- Job: a cross wall in the welded steel chassis of a self-driving warehouse vehicle. It ties two upright side members together near their rear ends.
- Datum: top of the base plate, on the vehicle's middle line.
- The side members are 6 mm steel. Their inner faces stand at 84 mm left and right.
- Each member turns inward at the top. The bend's inside radius begins 96.5 mm above the base plate.
- Load: the lift and its load stand on the members, 110 mm up. Across a 3% slope they push sideways with about 200 N.
- It must also hold the members at their spacing while the chassis is welded.
- Dry indoor use; the chassis is coated as a whole.
- 200 a year.

The side push makes only 200 N x 0.11 m = 22 N m, so stiffness and a true width matter more than strength. A flat plate between the members gives both. It is 168 mm wide, which sets their inner faces, and its square lower edge stands on the base plate.

I take 6 mm S235, as thick as its neighbours, so that the fillet welds join equal sections. Laser cutting gives the finished outline, with no bend or machining.

The height is 92 mm. That ends 4.5 mm below the start of the members' bend, so the plate needs no notched corners.

A slot of 110 x 44 mm in the middle takes out 0.2 kg. It leaves 24 mm above and below and 29 mm at each end, so the welded edges stay whole.

CAD program (OpenSCAD, mm):

```openscad
// Bulkhead, drawn flat: x runs across the vehicle, y is up from the base plate, and z is the thickness.

$fn = 96;

BASE_Z = 24;
BASE_T = 6;
MEMBER_X = 90;
MEMBER_T = 6;
MEMBER_R = 8;
BED_Z = 140;
FLOOR_Z = BASE_Z + BASE_T;

module slot(length, width) {
    hull()
        for (side = [-1, 1])
            translate([side * (length - width) / 2, 0])
                circle(d = width);
}

module bulkhead() {
    high = BED_Z - MEMBER_T - MEMBER_R - FLOOR_Z - 4;
    linear_extrude(height = MEMBER_T)
        translate([0, high / 2])
            difference() {
                square([2 * (MEMBER_X - MEMBER_T), high], center = true);
                slot(110, 44);
            }
}

bulkhead();
```
